The turning top of a drone's outrunner motor joins magnets, shaft and propeller. It runs at up to 3,500 rpm, with 70 N of lift and 2 N m of torque, in rain and salt air.

Heights are from the motor's mounting face:
- Magnet ring: 85 bore, 87 outside, top edge at 23.
- Shaft: 12.04 mm from 25.5 to 31.3, then a collar 15 mm across and 1.5 thick.
- Propeller: hub 31 mm across, seated at 33, four M3 screws on a 23 mm circle.
- Below, standing still: windings up to 19.5 and out to radius 38.5, and a bearing housing 29 mm across up to 24. A bearing spring pushes up at 25.5, close round the shaft.

The windings are cooled only by air drawn through the motor. 1,800 a year.

Everything here must run true to one axis, so I turn it from 6061-T6 and then mill the holes.

A hub 31 mm across carries the propeller, with 7.5 mm of metal for its M3 threads. The 12 mm bore is a press fit, 0.04 mm tight on the shaft. The shaft's collar lies in a recess on top, so lift pushes the bell up against the collar and doesn't pull on the press fit. Torque doesn't load that fit either, since it goes from the magnets through the bell straight to the propeller.

The web is a shallow cone, about 2.4 mm thick, that rises toward the hub and clears the windings. Eight 16 mm holes let air through, with 6 mm of metal between them. At the rim a short spigot centres the magnet ring under a shoulder. The 2 N m put only about 0.08 MPa on that bond.

CAD program (build123d, mm):

```python
"""Rotor bell."""

from build123d import *

PROP_HOLES_R = 11.5
SHAFT_R = 6
ROTOR_R, RING_R, RING_Z, BELL_FLOOR, BELL_TOP = 43.5, 42.5, (5.5, 23), 25.5, 33
BELL_VENTS = (29, 8, 16)
BELL_OUT = [(RING_R - 0.33, 20.5), (RING_R - 0.03, 20.8), (RING_R - 0.03, RING_Z[1]), (ROTOR_R, RING_Z[1]), (ROTOR_R, 25), (17.5, 28), (15.5, 30), (15.5, BELL_TOP)]
BELL_IN = [(7.6, BELL_TOP), (7.6, 31.3), (SHAFT_R + 0.3, 31.3), (SHAFT_R, 31), (SHAFT_R, BELL_FLOOR), (17, BELL_FLOOR), (41, 23), (41, 20.5)]
UP = (Align.CENTER, Align.CENTER, Align.MIN)


def outline(points, plane=Plane.XZ):
    """A closed polygon as a face; on XZ it is the half section of a round piece."""
    return plane * Face(Wire.make_polygon([Vector(*p) for p in points]))


r, count, d = BELL_VENTS
with BuildPart() as p:
    revolve(outline(BELL_OUT + BELL_IN))
    with PolarLocations(r, count):
        Cylinder(d / 2, BELL_TOP, align=UP, mode=Mode.SUBTRACT)
    with PolarLocations(PROP_HOLES_R, 4, 45):
        Cylinder(1.5, BELL_TOP, align=UP, mode=Mode.SUBTRACT)

result = p.part
```
